When our welding fixture is turned over, frames are also clamped on what was its underside. They need a fixed edge there to be pushed against, at two places along the fixture beam.

The beam is a steel tube, 200 mm square with a 12 mm wall. The face in question has pairs of 28 mm clamp holes, 50 mm either side of its middle, every 100 mm along. The stop face stands square to the beam, midway between two pairs, and at least 80 mm high. You may cover up to two pairs of holes behind it.

A screw clamp pushes with up to 2 kN, at worst at the top edge. The part sees spatter, heat and hammer blows. It never has to move. Quantity: 40 a year.

A fixed, square edge that takes hammer blows is a piece of rolled angle. I saw S235 angle of 150 × 100 × 12 mm to 200 mm, the beam's full width, and weld it on. Nothing needs drilling.

The 100 mm leg stands up as the stop. With 2 kN at its top edge the lever to the root is 88 mm, and the section modulus is 200 × 12²/6 = 4,800 mm³. That gives 37 MPa, so knocks and not clamping set the thickness.

The 150 mm leg lies flat on the beam behind the stop, so a push presses its far end down onto the tube. It covers the first pair of holes and half of the second, which uses up the allowance.

The model, in build123d:

```python
"""Under angle. X runs along the beam from the stop face, Y up from the beam's face, and Z across the beam from its middle."""

from functools import cache
from build123d import *

def both(size, middle=0):
    return (middle - size, middle + size)


BEAM = 200
ANGLE_LEGS = (150, 100)
ANGLE_T = 12


def outline(points, radius=0):
    """A sketch of a polygon, with its corners rounded to one radius or to a radius each."""
    with BuildSketch() as sketch:
        with BuildLine():
            Polyline(*points, close=True)
        make_face()
        for point, r in zip(points, radius if isinstance(radius, (list, tuple)) else [radius] * len(points)):
            if r:
                fillet(sketch.vertices().sort_by_distance((*point, 0))[0], r)
    return sketch.sketch


def slab(axis, span, points, radius=0, mode=Mode.ADD):
    """A polygon in the other two coordinates, extruded along the axis over span."""
    plane = {"X": Plane.YZ.offset(span[0]), "Y": Plane.XZ.offset(-span[0]), "Z": Plane.XY.offset(span[0])}[axis]
    extrude(plane * outline(points, radius), amount=span[1] - span[0], dir=[k == axis for k in "XYZ"], mode=mode)


def angle_of(width, height, wall):
    return [(0, 0), (width, 0), (width, wall), (wall, wall), (wall, height), (0, height)]


@cache
def make_under_angle():
    with BuildPart() as part:
        slab("Z", both(BEAM / 2), angle_of(*ANGLE_LEGS, ANGLE_T))
    return part.part


result = make_under_angle()
```
